We need a crankshaft core for a desktop engine running at about 1,000 rpm. Datum: mid-length, positive toward the flywheel.

Two ball bearings with 4 mm bores sit between 1.5 and 5.5 mm on each side. Outside them come two wheels with 4 mm bores: the flywheel from +5.55 to +12.95, the pulley from -5.55 to -12.95. Each is fixed by an M2.5 set screw, at +8.45 and at -10.85. The set screws must hold the wheels 90° apart: seen from the flywheel end, the pulley's screw is 90° clockwise from the flywheel's. Their tips reach to 1.6 mm from the axis.

A rod pulls with 3.4 N at +14 mm, on an 8 mm crank, and a finger starts the engine by flicking the flywheel's 39.5 mm rim round with 5 N. Nothing may stick out beyond the wheels, and the wheels must come off again for repair. Quantity: 3,000 a year.

Phase and fit matter more than strength here. At the inner end of the flywheel's flat the rod and the finger bend the shaft with at most 3.4 × 7.55 + 5 × 6.5 = 58 N·mm, and twist it with at most 3.4 × 8 + 5 × 19.75 = 126 N·mm. Even a 3.2 mm round, which fits inside the cut section, sees only 18 MPa of bending and 20 MPa of shear, together 38 MPa (von Mises).

I use stainless 303, which machines well and does not rust: faced, chamfered, given its flats and then ground to 3.98 mm. That leaves 0.02 mm in the bearings for retaining compound. The length is 25.5 mm, so each end stays 0.2 mm inside its wheel.

Two flats, each about 4 mm long and 1.6 mm from the axis, face the set screws at 90° to each other and fix the crank phase without a setting gauge. They lie 0.39 mm below the round surface, so burrs raised by the screws don't jam the wheels when they are pulled off.

The part in CadQuery (millimetres):

```python
"""Shaft. The flats for the two set screws fix the phase."""

import cadquery as cq

EDGE = 0.3  # broken edge of turned pieces
RETAINED_FIT = 0.02
SHAFT_D = 4
FRAME_T = 9
FLANGE_T = 1
SHAFT_L, SHAFT_FLAT, SHAFT_FLAT_W = 25.5, 1.6, 4
PHASE = 90  # from the flywheel's flat to the pulley's, clockwise seen from the flywheel end
END_PLAY = 0.05
WHEEL_SET_Z = 2.9
PULLEY_SET_Z = 5.3
WHEEL_Y = FRAME_T / 2 + FLANGE_T + END_PLAY
SHAFT_FLATS = ((WHEEL_Y + WHEEL_SET_Z, 180), (-WHEEL_Y - PULLEY_SET_Z, 180 - PHASE))  # place, direction

shaft = (
    cq.Workplane("XY")
    .circle((SHAFT_D - RETAINED_FIT) / 2)
    .extrude(SHAFT_L / 2, both=True)
    .edges("%CIRCLE")
    .chamfer(EDGE)
)
for z, angle in SHAFT_FLATS:
    flat = (
        cq.Workplane("XY")
        .box(1, SHAFT_D, SHAFT_FLAT_W, centered=(False, True, True))
        .translate((SHAFT_FLAT, 0, z))
        .rotate((0, 0, 0), (0, 0, 1), angle)
    )
    shaft = shaft.cut(flat)

result = shaft
```
